Needed: the housing that joins a robot arm's turret to its waist bearing. It turns with the turret, round a fixed hub.

- Bearing: 47 mm outside, 7 mm wide. The part may touch only the outer ring, which begins at 44.5 mm diameter.
- Turret floor: a flat plate that lies on top, level with the bearing's upper face, and closes the bearing in.
- Four M3 studs come down through the floor, 27 mm from the axis at ±22° and ±145°, and reach 4 mm below it.
- Screw heads 5.5 mm across hang under the same floor; the nearest are centred 33.5 mm from the axis.
- Below: a fixed plate, 8 mm under the bearing.
- Loads: the arm's weight and, when it jams, about 2.5 N m of tilt.
- Yearly number: 1,500.

A round seat with a square shoulder calls for turning; tube in 6061-T6 saves boring out the middle. Flange and seat are cut in one chucking, so they run true to each other.

The seat is 46.98 mm, a light press on the 47 mm ring. A 1 mm lip, open to 44.5 mm, holds the outer ring from below without touching the inner one. The seat is 7 mm deep and must not be cut shallower. The ring may be up to 0.12 mm narrower than its nominal 7 mm, so it ends flush or just below, and the floor lies flat on the flange without being bent. The press holds the ring in its place; should it slip, lip and floor stop it within that small gap.

The flange is 4 mm thick and tapped M3 right through, so the studs use all of their 4 mm, or 8 turns. The threads pass 0.5 mm outside the 50 mm barrel. At 60 mm across, the flange leaves 1.5 mm outside the threads and still clears the nearest screw head by about 0.75 mm. The whole cup is 8 mm high and ends 7 mm above the fixed plate.

The part in FreeCAD (millimetres):

```python
"""Bearing cup. Turns with the turret. The outer ring is pressed in flush or just below, so the floor lies flat on the flange and shuts the ring in."""

import FreeCAD as App
import Part
from FreeCAD import Vector
from math import cos, radians, sin

M3 = 3
LEAD_IN = 0.4
CUP_PRESS = 0.02
BEARING_OD = 47
BEARING_W = 7
OUTER_LAND_D = 44.5
CUP_D, CUP_LIP = 50, 1
CUP_FLANGE_D, CUP_FLANGE_T = 60, 4
POST_R = 27
POST_ANGLES = (22, -22, 145, -145)


def polar(radius, angle):
    return Vector(radius * cos(radians(angle)), radius * sin(radians(angle)), 0)


POSTS = [polar(POST_R, angle) for angle in POST_ANGLES]
CUP_H = CUP_LIP + BEARING_W
CUP_SEAT_D = BEARING_OD - CUP_PRESS

under_flange = CUP_H - CUP_FLANGE_T
section = [
    (OUTER_LAND_D / 2, 0),
    (CUP_D / 2 - LEAD_IN, 0),
    (CUP_D / 2, LEAD_IN),
    (CUP_D / 2, under_flange),
    (CUP_FLANGE_D / 2, under_flange),
    (CUP_FLANGE_D / 2, CUP_H - LEAD_IN),
    (CUP_FLANGE_D / 2 - LEAD_IN, CUP_H),
    (CUP_SEAT_D / 2 + LEAD_IN, CUP_H),
    (CUP_SEAT_D / 2, CUP_H - LEAD_IN),
    (CUP_SEAT_D / 2, CUP_LIP),
    (OUTER_LAND_D / 2, CUP_LIP),
]
profile = Part.makePolygon([Vector(x, 0, z) for x, z in section + section[:1]])
cup = Part.Face(profile).revolve(Vector(0, 0, 0), Vector(0, 0, 1), 360)
cup = cup.cut([Part.makeCylinder(M3 / 2, CUP_H, post) for post in POSTS])

result = cup
Part.show(result)
```
